- Closes the outer side of a busbar trunking tier and forms the flange by which the trunking hangs.
- Datum: middle of its inner face; x across, y along, z outward. Length 800 mm.
- Inner face: lies on two channel flanges, x = 9 to 37 mm on each side, 4 mm thick. They cannot be drilled beforehand. Their faces are bare and earth the cover. In a fault each pulls sideways with 15 N per mm of length for milliseconds.
- Outer face: at each end sits a block 24 mm high and 20 mm long, 120 mm wide at its foot and 116 at its top. Its M8 threads are at x = ±48.5, 13 mm from the end. It is bare aluminium, earthed through the cover. A joint cover lies across block and cover edges.
- Brackets fit a width of 128 mm.
- M10 hangers with 20 mm washers: x = ±48.5, 53 mm from each end.
- Carries 1,290 N. Indoors, splashing; sheds heat.
- 6,000 a year.

The section is constant and has to conduct heat, so I extrude it in 6061-T6, saw and drill it, and powder coat it dark. The inner face is masked where it lies on the flanges, and the outer face under the blocks: the metal there stays bare, so that cover and blocks are earthed.

The wall is 3 mm. The side lips rise 27 mm from the inner face, which is 24 mm above the outer one, level with the block tops. Their hooked edges stiffen them and leave 119 mm between them. The 116 mm block top fits that gap, and the wider foot slides in from the end. A 6 mm skirt runs down each side.

Since the flanges are undrilled, I use self-piercing rivets through 5.3 mm pilot holes, countersunk so that the heads lie flush. There are four a side at x = ±28.5 and 233 mm pitch. An inner one takes 15 x 233 = 3.5 kN. Its head and shank bear on 17.5 mm² of the wall, so that is about 200 MPa.

The hanger holes are 12 mm. A 20 mm washer there reaches in to x = 38.5 and clears the flange. The block screws pass 9 mm holes.

The model, in FreeCAD:

```python
"""Cover."""

import FreeCAD as App
import Part
from FreeCAD import Vector

WIDTH = 128
LENGTH = 800
COVER_WALL = 3
COVER_LIP, COVER_SKIRT = 27, 6  # outward and inward from the cover's inner face
BEAD = 4.5  # width of the hooked edge of a lip
EDGE_R, ROOT_R = 0.5, 1
HANGER_HOLE, HANGER_X, HANGER_INSET = 12, 48.5, 53  # ISO 273 coarse clearance for M10 lifting eyes or hanger bolts
SCREW_HOLE = 9
BLOCK_SCREW_X = 48.5
BLOCK_SCREW_Y = 13
RIVET_D = 5.3
RIVET_HEAD = 7.8
RIVET_X, RIVET_INSET, RIVET_ROWS = 28.5, 50, 4
SIDES = (-1, 1)
RIVET_PITCH = (LENGTH - 2 * RIVET_INSET) / (RIVET_ROWS - 1)
RIVET_YS = [RIVET_INSET - LENGTH / 2 + row * RIVET_PITCH for row in range(RIVET_ROWS)]
RIVETS = [(side * RIVET_X, y) for side in SIDES for y in RIVET_YS]
HANGERS = [(side * HANGER_X, end * (LENGTH / 2 - HANGER_INSET)) for side in SIDES for end in SIDES]
BLOCK_SCREWS = [(side * BLOCK_SCREW_X, end * (LENGTH / 2 - BLOCK_SCREW_Y)) for side in SIDES for end in SIDES]


def symmetric(right):
    """A whole outline from its right half."""
    return right + [(-x, *rest) for x, *rest in reversed(right)]


def lip(width, height):
    """Corners (x, z, radius) of a lip with a hooked edge, from its outer top to its root."""
    outer, inner, hook, under = width / 2, width / 2 - COVER_WALL, width / 2 - BEAD, height - COVER_WALL
    return [(outer, height, ROOT_R), (hook, height, EDGE_R), (hook, under, EDGE_R),
            (inner, under, EDGE_R), (inner, COVER_WALL, EDGE_R)]


COVER_SECTION = symmetric([(WIDTH / 2 - COVER_WALL, 0, ROOT_R), (WIDTH / 2 - COVER_WALL, -COVER_SKIRT, ROOT_R),
                           (WIDTH / 2, -COVER_SKIRT, ROOT_R), *lip(WIDTH, COVER_LIP)])


def extrusion(section, length):
    """A housing profile along y, cut to length."""
    corners = [Vector(x, -length / 2, z) for x, z, _ in section]
    arcs = []
    for i, (_, _, radius) in enumerate(section):
        corner = corners[i]
        start = corner + (corners[i - 1] - corner).normalize() * radius
        end = corner + (corners(i + 1) if callable(corners) else corners[(i + 1) % len(corners)] - corner).normalize() * radius
        center = start + end - corner  # all corners are square
        middle = center + (corner - center).normalize() * radius
        arcs.append((start, middle, end))
    edges = []
    for i, (start, middle, end) in enumerate(arcs):
        edges.append(Part.Arc(start, middle, end).toShape())
        edges.append(Part.LineSegment(end, arcs[(i + 1) % len(arcs)][0]).toShape())
    return Part.Face(Part.Wire(edges)).extrude(Vector(0, length, 0))


def hole(x, y, diameter):
    """A cutter through the cover's wall."""
    return Part.makeCylinder(diameter / 2, COVER_WALL + 2, Vector(x, y, -1))


sink = (RIVET_HEAD - RIVET_D) / 2  # depth of a 90 degree countersink
cutters = []
for x, y in RIVETS:
    cutters.append(hole(x, y, RIVET_D))
    cutters.append(Part.makeCone(RIVET_D / 2, RIVET_HEAD / 2, sink, Vector(x, y, COVER_WALL - sink)))
cutters += [hole(x, y, HANGER_HOLE) for x, y in HANGERS]
cutters += [hole(x, y, SCREW_HOLE) for x, y in BLOCK_SCREWS]

result = extrusion(COVER_SECTION, LENGTH).cut(cutters)
Part.show(result)
```
